- Large right-hand outer panel of an indoor robot; a technician takes it off by hand. Yearly need: 300.
- Datum, mm: x rearward from the wheel axle, y outward from the centreline, z above ground.
- Space: z = 50 to 382, outside at y = 240, locally up to 248. The tyre behind it, 200 across, has its outer face at y = 223 and rises 15.
- End panels begin 11 to 14 mm beyond its ends, at x = ±229 at mid-height.
- A round lamp board, 169 across, sits at x = 0, z = 201, with four M3 screws on a 159 mm circle. Its plug, 50 above the centre, passes inward. The lamp's light should fall on the panel around it.
- A scanner at x = -266, y = 0 looks out at z = 191. Keep its rays clear up to 120 degrees from straight ahead.
- Supports: two frame ledges near the top, reaching y = 232, and four magnets whose mating discs lie on the panel's inside at y = 237.

At 458 × 332 mm and 300 a year, this is a panel for thermoforming: ABS, 3 mm after forming, with its outline routed.

The lamp sits in a bowl 102 mm in radius, sunk 7 mm behind the panel's face, inside a cone that rises 7.1 mm. The sloping rim catches the light. The bowl's back lies at y = 230, so the tyre keeps 7 mm from it, and 4.6 mm from the heads of the lamp's screws.

The scanner's slot is formed in from the front edge, from z = 178 to 224, and runs out into the bowl over a ramp. At 120 degrees a ray crosses the panel's face at x = -127, while the opening reaches about -101, so it passes freely. The slot's walls have 3 degrees of draft.

An 11 mm lip along the top hangs on the frame's ledges and carries the weight, so the magnets only hold the panel in. Both ends are bowed on a 385 mm radius. Four 3.4 mm holes take the lamp's screws, and one of 26 mm passes its plug.

CAD program (CadQuery, mm):

```python
"""Right side skin."""

import math
import cadquery as cq

SKIN, SKIN_FILLET = 3, 2.5  # wall after forming; the radius in the hollow corners of its outside
TOP = 382
SIDE_HEM = 50
SIDE_Y = 240
SLOT_LOW = 178
SLOT_HIGH = 224
SEAM_R, SEAM_X, SEAM_Z = 385, 229, 202  # the bowed edges of the side skins: radius and waist
EDGE_R = 5
LIP = 11
LIP_DRAFT = 4
LIP_LAP = 3
DISC_Z = 201
CONE_R, CONE_H, BOWL_R, BOWL_FLOOR_R, BOWL_DEPTH = 140, 7.5, 102, 93, 7
RAMP_X, RAMP_DEPTH, RAMP_ANGLE, SLOT_DRAFT = -101, 29, 29, 3  # the slot runs out into the bowl over a ramp
LIGHT_D = 169
LIGHT_RING_W = 10
LIGHT_PLUG = 50
LIGHT_PLUG_HOLE = 26


def cos(angle):
    return math.cos(math.radians(angle))


def tan(angle):
    return math.tan(math.radians(angle))


def slot_section(depth):
    length, middle = 250, (SLOT_LOW + SLOT_HIGH) / 2
    height = SLOT_HIGH - SLOT_LOW + 2 * (EDGE_R - depth * tan(SLOT_DRAFT))
    end = RAMP_X + EDGE_R / cos(RAMP_ANGLE) - depth * tan(RAMP_ANGLE)
    section = cq.Sketch().rect(length, height).vertices().fillet(EDGE_R + SKIN_FILLET)
    return section.moved(cq.Location((end - length / 2, middle, SIDE_Y - depth)))


def side_core():
    """The left side as a solid, one edge radius inside its outside: a slab with its top lip, the cone, the bowl and the slot."""
    face, back = -SIDE_Y + EDGE_R, -SIDE_Y + 50
    slot = cq.Workplane("XZ").placeSketch(slot_section(-10), slot_section(RAMP_DEPTH + 12)).loft(ruled=True)

    def crest(y):
        return TOP - EDGE_R + (y + SIDE_Y - LIP + LIP_LAP) * tan(LIP_DRAFT)

    slab = (
        cq.Workplane("YZ")
        .polyline([(face, SIDE_HEM - 20), (back, SIDE_HEM - 24), (back, crest(back)), (face, crest(face))])
        .close()
        .extrude(SEAM_X + 20, both=True)
    )
    recess = cq.Workplane("XZ", origin=(0, face, DISC_Z)).circle(CONE_R).extrude(BOWL_DEPTH + 5, both=True)

    shift = EDGE_R * tan(math.degrees(math.atan2(CONE_H + BOWL_DEPTH, BOWL_R - BOWL_FLOOR_R)) / 2)
    rim, floor = (BOWL_R + shift, face - CONE_H + 0.4), (BOWL_FLOOR_R + shift, face + BOWL_DEPTH)
    half = (
        cq.Sketch()
        .polygon([
            (0, floor[1] + 5), (0, floor[1]), floor, rim,
            (CONE_R, face), (CONE_R, floor[1] + 5), (0, floor[1] + 5),
        ])
        .vertices(cq.selectors.NearestToPointSelector((floor[0], floor[1], 0)))
        .fillet(EDGE_R + SKIN_FILLET)
    )
    disc = cq.Workplane("XY", origin=(0, 0, DISC_Z)).placeSketch(half).revolve(360, (0, 0, 0), (0, 1, 0))
    return slab.cut(recess).union(disc).cut(slot)


def side_solid(core, wall):
    shells = core.solids().val().shell([], EDGE_R - wall).Shells()
    outside = max(shells, key=lambda s: s.BoundingBox().DiagonalLength)
    return cq.Workplane(obj=cq.Solid.makeSolid(outside))


def side_outline():
    def half_width(z):
        return SEAM_X - SEAM_R + math.sqrt(SEAM_R**2 - (z - SEAM_Z) ** 2)

    low, high = SIDE_HEM, TOP + 2
    return (
        cq.Workplane("XZ", origin=(0, -SIDE_Y + RAMP_DEPTH, 0))
        .moveTo(-half_width(low), low)
        .lineTo(half_width(low), low)
        .threePointArc((SEAM_X, SEAM_Z), (half_width(high), high))
        .lineTo(-half_width(high), high)
        .threePointArc((-SEAM_X, SEAM_Z), (-half_width(low), low))
        .close()
    )


def side_shell():
    core = side_core()
    lip_end = (
        cq.Workplane("XY")
        .box(600, 100, 20, centered=(True, False, True))
        .translate((0, -SIDE_Y + LIP, TOP))
    )
    bowl_inside = cq.Workplane("XZ", origin=(0, -SIDE_Y + BOWL_DEPTH + SKIN + 0.5, DISC_Z))
    light_screws = (
        bowl_inside
        .polarArray((LIGHT_D - LIGHT_RING_W) / 2, 45, 360, 4)
        .circle(3.4 / 2)
        .extrude(SKIN + 1)
    )
    light_plug = (
        cq.Workplane("XZ", origin=(0, -SIDE_Y + BOWL_DEPTH + SKIN + 0.5, DISC_Z + LIGHT_PLUG))
        .circle(LIGHT_PLUG_HOLE / 2)
        .extrude(SKIN + 1)
    )
    return (
        side_solid(core, 0)
        .cut(side_solid(core, SKIN))
        .intersect(side_outline().extrude(50))
        .cut(lip_end)
        .cut(light_screws)
        .cut(light_plug)
    )


result = side_shell().mirror("XZ")
```
